- Carries a small window in the nose of a dry hull, through which the crew look for leaked water before a dive.
- Datum: the window's axis, at the outer face of the 6.35 mm nose plate. The pad is welded into this plate, and its face lies flush.
- A clear pane, 42 mm across and 8 mm thick, lies on the face.
- A bezel 56 mm square and 11 mm thick holds the pane, by four M5 × 20 screws on a 38 mm square. It has a 26 mm opening.
- Sea water at 3 bar outside, dry air inside; the joint under the pane must seal although welding may pull the face.
- No machine tool reaches this face after welding, only a hand drill in a jig.
- 40 a year.

A face that cannot be trued after welding must be stiff, and its seal must forgive a little distortion. I take a 64 mm disc of 19.05 mm 5052 plate, three times as thick as the nose it is welded into.

The O-ring has a 3 mm cord in a groove 2.35 mm deep, so it is squeezed by 0.65 mm, more than the weld is likely to pull the face. The groove runs from 30.8 to 39.2 mm across. It lies wholly under the pane, outside the 26 mm sight hole and inside the screws.

The M5 threads are 11 mm deep for 9 mm of screw. They are blind, with 5 mm of metal behind the drill's point, so no screw opens a path into the hull.

Disc, hole and groove are finished before welding. The pad is welded in from inside the hull only, where it stands 12.7 mm proud of the nose plate. The bezel's corners reach 5.5 mm past the pad's edge, and a bead under them would hold bezel and pane off the O-ring. The threads are drilled and tapped by a jig afterwards.

CAD program (FreeCAD, mm):

```python
"""Window pad. Its dry back is at z = 0; its outer face, the brief's datum, is at z = 19.05."""

import math
import FreeCAD as App
import Part
from FreeCAD import Vector

T19 = 19.05
M5 = (5, 0.8, 4.2)  # diameter, pitch, drill
GROOVE = {2: (2.65, 1.55), 3: (4.15, 2.35), 4: (5.3, 3)}  # O-ring cord: width and depth of its groove
WINDOW_PAD_D = 64
WINDOW_D = 26
BEZEL_PITCH = 38
PANE_RING = 32


def tapped(x, y, z, thread, length):
    """The metal that drill and tap take out, going down from z, the thread at its major diameter.

    A blind hole is drilled two pitches deeper than its thread.
    """
    d, pitch, drill = thread
    depth = length + 2 * pitch
    point = drill / 2 / math.tan(math.radians(59))
    corners = [(0, 0), (d / 2, 0), (d / 2, length), (drill / 2, length), (drill / 2, depth), (0, depth + point)]
    points = [Vector(x + r, y, z - down) for r, down in corners]
    face = Part.Face(Part.makePolygon(points + points[:1]))
    return face.revolve(Vector(x, y, z), Vector(0, 0, 1), 360)


def grid_of(w, h):
    return [(sx * w / 2, sy * h / 2) for sx, sy in ((1, 1), (-1, 1), (-1, -1), (1, -1))]


def face_groove(ring, cord, z):
    """An O-ring groove sunk down into the face at z."""
    width, depth = GROOVE[cord]
    base = Vector(0, 0, z - depth)
    outside = Part.makeCylinder((ring + cord + width) / 2, depth, base)
    inside = Part.makeCylinder((ring + cord - width) / 2, depth, base)
    return outside.cut(inside)


WINDOW_PAD_BORES = [tapped(x, y, T19, M5, 11) for x, y in grid_of(BEZEL_PITCH, BEZEL_PITCH)]

part = Part.makeCylinder(WINDOW_PAD_D / 2, T19)
part = part.cut(Part.makeCylinder(WINDOW_D / 2, T19))
part = part.cut(face_groove(PANE_RING, 3, T19))
for bore in WINDOW_PAD_BORES:
    part = part.cut(bore)

result = part.removeSplitter()
Part.show(result)
```
